- Barrel of the oil cylinder that drives a grinder's table. It travels with the table, while piston and rods stand still.
- Piston: 62.96 mm diameter, 60 mm long, with an O-ring of cord 3 in a groove of 58.2 mm floor diameter. Running clearance 0.04 mm, stroke 1100 mm.
- A cap closes each end and is screwed to the table. Its spigot is 62.96 mm in diameter and 15 mm long, with the same O-ring 8 mm in from the cap's face. The piston stops on the spigots.
- Oil enters and leaves through the hollow rods and the piston, at 10 bar, 12 at most.
- Speed up to 4 m/min, two shifts a day.
- Room: a circle of 100 mm about the axis.
- 200 a year.

Stroke, piston and two spigots add up to 1100 + 60 + 2 x 15 = 1190 mm, which is the barrel's length between the cap faces. The oil comes through the rods, so the barrel needs no ports and can be a plain tube.

It is turned from S355 tube and honed to 63 mm, because the piston's O-ring rubs along the bore at every stroke. The outside is 76 mm. At 12 bar the 6.5 mm wall carries 1.2 x 63 / (2 x 6.5) = 5.8 N/mm², so pressure doesn't decide it.

Each mouth opens to 66 mm over a 1.5 mm chamfer. An O-ring of cord 3 on a 58.2 mm floor stands at 64.2 mm, and a sharp 63 mm edge would shave it as the cap goes in. Outside the chamfer, an end face 4.5 mm wide is left to butt against the cap.

CAD program (CadQuery, mm):

```python
"""Cylinder barrel."""

import cadquery as cq

TABLE_STROKE = 1100
CYLINDER_BORE = 63
PISTON_LENGTH = 60
CAP_SPIGOT = 15
BARREL_HALF = (TABLE_STROKE + PISTON_LENGTH) / 2 + CAP_SPIGOT

barrel = (
    cq.Workplane("XY")
    .cylinder(2 * BARREL_HALF, 76 / 2)
    .edges("%CIRCLE")
    .chamfer(0.5)
    .faces(">Z")
    .workplane()
    .hole(CYLINDER_BORE)
    .faces("|Z")
    .edges(cq.selectors.RadiusNthSelector(0))
    .chamfer(1.5)
)

result = barrel
```
